Each wrist drive of a robot arm turns against this flange, which joins the reducer's output hub to the link before it and carries 40 Nm of torque and 60 Nm of tilt. From the link's face as datum, the link enters with a 65 mm pilot 4.5 mm long, a ring bored 59 mm down to the link's face, and two 3 mm pins, up to 5.5 mm long, at 35.25 mm radius (90° and 255°), and a clamp grips 15° flanks between radii 38 and 41.5 mm and reaches 9 mm back; the hub's face lies at 10.5 mm, 45 mm across, with a 30 mm recess 3.5 mm deep, then a 17 mm hole to 19.5 mm, six M4 threads on a 39 mm circle and a 3 mm pin hole between two of them. Turning screw heads come within 10.2 mm of the datum outside 24.25 mm radius, a 12 mm cable tube must be held on the axis, and a connector socket with a 15 mm body seats at 7.2 mm, held by two M2.5 screws 11.5 mm (90°) and 10.5 mm (270°) from the axis; 120 a year.

The flange has to pass tilt through a thin disc, because screw heads turn right behind it. Its back lies at 9.3 mm, which leaves them 0.9 mm, and only a 47 mm boss reaches on to the hub.

The disc is 4.6 mm thick outside the boss. At the boss's edge 60 Nm gives a peak of 35 N per mm of rim; over the 9 mm to the thick outer ring that bends the disc to about 90 MPa. The weak spots are the six sunk screw heads: they reach to 23.25 mm radius and leave only 3.1 mm to the boss's corner, where the same bending gives 6 × 35 × 9 / 3.1² = about 200 MPa. 7075-T6 yields at about 480 MPa, 2.4 times as much. The piece is turned, then drilled.

Six M4 screws at 6 kN hold 6 × 6 × 0.15 × 19.5 = 105 Nm by friction, against 40. Their heads are sunk 1.5 mm. A 30 mm pilot centres the flange, and a pressed pin clocks it.

Behind the pilot a 16 mm neck holds the cable tube in a 6 mm bonded seat. The socket sits in a 29 mm pocket.

The model, in CadQuery:

```python
"""Small output flange."""

from math import cos, hypot, radians, sin, tan
import cadquery as cq

NECK, FLANGE_TIP, FLANGE_RISE, FLANK = 9.3, 2.5, 3.5, 15  # each flange is gauged over its flank to 0.01
FLANGE_ROOT = FLANGE_TIP + FLANGE_RISE * tan(radians(FLANK))
FACE_RELIEF = 0.2  # the faces bear only on their rims, right under the clamp
RECESS = 4.7
PLAY = 0.02
GUIDE_OUT = 5.5
PRESS = 0.02
PLUG_HOLE_R = 7.75
PLUG_FLANGE = 1.5
PLUG_EARS = (-10.5, 11.5)
PLUG_TOP = 4.2
SOCKET_POCKET_R = 14.5
WINDOW = 1.5
SOCKET_Z = PLUG_TOP + WINDOW + PLUG_FLANGE  # from the plug's seat to the socket's
HUB_Z = 10.5
TUBE_Z = 13.5
TUBE_SEAT_END = 19.5
HUB_PILOT_R = 15
TUBE_SEAT_WALL = 2
BOND = 0.025  # gap of a bonded seat
FLANGE_SUNK = 1.5
SOCKET_THREAD = 3.3
PITCH = 0.45  # M2.5
CLEARANCE, HEAD = 4.5, 7  # M4

pilot_r = 32.5
index_d = 3
index_angles = (90, 255)  # uneven, so that a module goes on one way only
hub_r = 22.5  # the reducer's output
tube_r = 6
screws = 6  # between output flange and hub
flange_screw_r = 19.5

tip_r = 43 - 1.5
neck_r = tip_r - FLANGE_RISE
index_r = (neck_r + pilot_r) / 2


def polar(r, angle):
    return r * cos(radians(angle)), r * sin(radians(angle))


def chamfered(outline):
    """An outline of (r, z) and (r, z, chamfer) corners, as plain points."""
    points = []
    for k, (r, z, *size) in enumerate(outline):
        if not size:
            points.append((r, z))
            continue
        for other in (outline[k - 1], outline[(k + 1) % len(outline)]):
            share = size[0] / hypot(other[0] - r, other[1] - z)
            points.append((r + (other[0] - r) * share, z + (other[1] - z) * share))
    return points


def drill(d, spots, z, depth):
    """Like holes that run up from height z."""
    return cq.Workplane("XY", origin=(0, 0, z)).pushPoints(spots).circle(d / 2).extrude(depth)


SOCKET_SPOTS = [(0, y) for y in PLUG_EARS]
index_spots = [polar(index_r, angle) for angle in index_angles]
flange_spots = [polar(flange_screw_r, 360 * k / screws) for k in range(screws)]
dowel_spots = [polar(flange_screw_r, 180 / screws)]  # between two of the flange's screws

# Its pilot centres it in the reducer's hub, and the neck behind that takes the cable tube.
boss, pilot, neck, seat = hub_r + 1, HUB_PILOT_R - PLAY, tube_r + TUBE_SEAT_WALL, tube_r + BOND
bore = tube_r - 1
outline = [
    (pilot_r, FACE_RELIEF, 0.5),
    (neck_r - FACE_RELIEF, FACE_RELIEF),
    (neck_r, 0),
    (tip_r, 0, 0.3),
    (tip_r, FLANGE_TIP),
    (neck_r, FLANGE_ROOT),
    (neck_r, NECK, 0.3),
    (boss, NECK),
    (boss, HUB_Z, 0.3),
    (pilot, HUB_Z),
    (pilot, TUBE_Z, 0.6),
    (neck, TUBE_Z),
    (neck, TUBE_SEAT_END, 0.5),
    (seat, TUBE_SEAT_END, 0.5),
    (seat, TUBE_Z),
    (bore, TUBE_Z),
    (bore, HUB_Z, 0.3),
    (PLUG_HOLE_R, HUB_Z, 0.3),
    (PLUG_HOLE_R, SOCKET_Z, 0.3),
    (SOCKET_POCKET_R, SOCKET_Z),
    (SOCKET_POCKET_R, RECESS, 0.3),
    (pilot_r, RECESS),
]

result = (
    cq.Workplane("XZ")
    .polyline(chamfered(outline))
    .close()
    .revolve(360, (0, 0, 0), (0, 1, 0))
    # reamed index holes, with their pilot holes
    .cut(drill(index_d, index_spots, 0, GUIDE_OUT + 0.5))
    .cut(drill(index_d - 0.2, index_spots, 0, GUIDE_OUT + 0.5 + 0.6))
    # counterbored screw holes
    .cut(drill(CLEARANCE, flange_spots, RECESS, HUB_Z - RECESS))
    .cut(drill(HEAD + 0.5, flange_spots, RECESS, FLANGE_SUNK))
    # dowel
    .cut(drill(index_d - PRESS, dowel_spots, RECESS, HUB_Z - RECESS))
    # the socket's threads, with their pilot holes
    .cut(drill(2.5, SOCKET_SPOTS, SOCKET_Z, SOCKET_THREAD))
    .cut(drill(2.5 - PITCH, SOCKET_SPOTS, SOCKET_Z, SOCKET_THREAD + 3 * PITCH))
)
```
